Job: a soft stop at the bottom of a sprung wheel unit's travel. The unit slides on two upright 12 mm steel rods that stand on a flat steel plate. At mid travel, the flange of the unit's lower bush (24 diameter, round the rod) is 20 mm above that plate. The wheel may drop about 10 mm from there. The bush is oil-soaked sintered bronze, and leaves a film of mineral oil on the rod and on what it touches.

The stop is loaded whenever the robot is lifted: about 34 N at each rod, and more as a knock when the robot comes off a van. It lives indoors, near the floor, with dust and cleaning water. There is one stop on each rod, 480 a year.

The gap is 20 and the drop allowed is 10, so the stop is 10 thick and rests on the plate. A ring round the rod stays in place and takes the bush squarely. I match the flange at 24 outside and bore it 12.4, which leaves 0.2 all round the rod so the ring never drags on it.

That gives 332 mm2 of face. The hanging unit presses it with 34/332 = 0.1 MPa, which soft rubber holds with little squeeze, leaving some for the knock. EPDM stands up to water and cleaning agents, but not to the bush's oil: it swells and softens, so a ring of it outgrows its height of 10 and takes a knock less well. I therefore make the ring of soft nitrile rubber (NBR), which stands up to oil, water and mild cleaning agents. A plain flat ring can be laser-cut from 10 mm sheet, so it needs no mould.

The part in build123d (millimetres):

```python
"""Buffer, of soft nitrile rubber (NBR), as the bush leaves oil on it."""

from build123d import *

UP = (Align.CENTER, Align.CENTER, Align.MIN)
DECK_Z = 20
WHEEL_D = 150
AXLE_Z = WHEEL_D / 2
BLOCK_H = 64
ROD_D = 12
TRAVEL = 10
BUSH_FLANGE = 24
BUSH_T = 3
BUFFER_T = AXLE_Z - BLOCK_H / 2 - BUSH_T - TRAVEL - DECK_Z
outer = BUSH_FLANGE
bore = ROD_D + 0.4
height = BUFFER_T

with BuildPart() as piece:
    Cylinder(outer / 2, height, align=UP)
    Cylinder(bore / 2, height, align=UP, mode=Mode.SUBTRACT)

result = piece.part
```
